- Inside a vacuum chamber, this pushes a flat platen down to press stoppers into vials. Room air fills it; the chamber stays under vacuum.
- Raised, the platen's top is 31.5 mm below a rubber lid. It travels 117 mm down.
- Force wanted: 3.2 kN at 100 mm of travel, with 1 bar across the wall.
- The lid is 270 mm across and is bonded on top. An air fitting's 13 mm flange hangs from it, 108 mm off centre.
- The platen is 315 x 368 mm. Four 12 mm guide sleeves stand near its corners, centred 171.5 mm to each side of its middle and 148 mm to front and rear.
- Two hoops of 3 mm steel wire, 247 mm in mean diameter, are to keep it from swelling.
- Used at the end of a run, near room temperature, in water vapour with traces of acetonitrile.
- 300 a year, plus spares.

The piece must lie in 31.5 mm and stretch to 148.5 mm, so it is a bellows. Each flank of a fold is 28 mm deep, but the lid's bond leaves only 15 mm of the top one free. Three folds then give 5 x 28 + 15 = 155 mm of wall. Two would give 99 mm and would have to stretch by half.

It is 300 mm across, inside the platen's width and 70 mm from the sleeves. The hoops sit in the two roots, where the bore is 238 mm. Counting that alone, the force is 0.1 x π x 119² = 4.4 kN, still to be tested because it falls as the folds straighten.

I use neoprene of 70 Shore A, 2.8 mm thick throughout so that it cures evenly. It is compression moulded and stripped off its core through the open top, then folded through the hoops. That opening is 238 mm wide: it clears the air fitting's flange, which reaches 114.5 mm from centre, and leaves a 16 mm ring for bonding the lid. The closed bottom lies flat on the platen.

The model, in FreeCAD:

```python
"""Bladder."""

import FreeCAD as App
import Part
from FreeCAD import Vector

CAGE_TOP = 661.5
PLATEN_Z = 620
PLATEN_T = 8
BLADDER_D = 300
LID_T = 2

RUBBER, FOLDS, GIRDLE_D, GIRDLE_R, BLADDER_MOUTH, BLADDER_H = 2.8, 3, 3, 123.5, 238, CAGE_TOP - LID_T - PLATEN_Z - PLATEN_T
FOLD_PITCH = (BLADDER_H + GIRDLE_D) / FOLDS
GIRDLES = [k * FOLD_PITCH - GIRDLE_D / 2 for k in range(1, FOLDS)]


def bladder_body(wall):
    """The bladder's outside, or with a wall the room in it."""
    fold_r = (FOLD_PITCH - GIRDLE_D) / 2 - wall
    girdle_r = GIRDLE_D / 2 + wall
    tip = BLADDER_D / 2 - wall
    start = Vector(0, 0, wall)
    edges = []
    for k in range(FOLDS):
        low = k * FOLD_PITCH + wall
        high = low + 2 * fold_r
        inner_x = GIRDLE_R if k < len(GIRDLES) else 0
        lower = Vector(tip - fold_r, 0, low)
        upper = Vector(tip - fold_r, 0, high)
        end = Vector(inner_x, 0, high)
        edges += [
            Part.LineSegment(start, lower).toShape(),
            Part.Arc(lower, Vector(tip, 0, low + fold_r), upper).toShape(),
            Part.LineSegment(upper, end).toShape(),
        ]
        start = end
        if k < len(GIRDLES):
            z = GIRDLES[k]
            start = Vector(GIRDLE_R, 0, z + girdle_r)
            edges.append(Part.Arc(end, Vector(GIRDLE_R - girdle_r, 0, z), start).toShape())
    edges.append(Part.LineSegment(start, Vector(0, 0, wall)).toShape())
    return Part.Face(Part.Wire(edges)).revolve(Vector(0, 0, 0), Vector(0, 0, 1), 360)


mouth = Part.makeCylinder(BLADDER_MOUTH / 2, RUBBER, Vector(0, 0, BLADDER_H - RUBBER))
room = bladder_body(RUBBER).fuse(mouth).removeSplitter()
bladder = bladder_body(0).cut(room).removeSplitter()

result = bladder
Part.show(result)
```
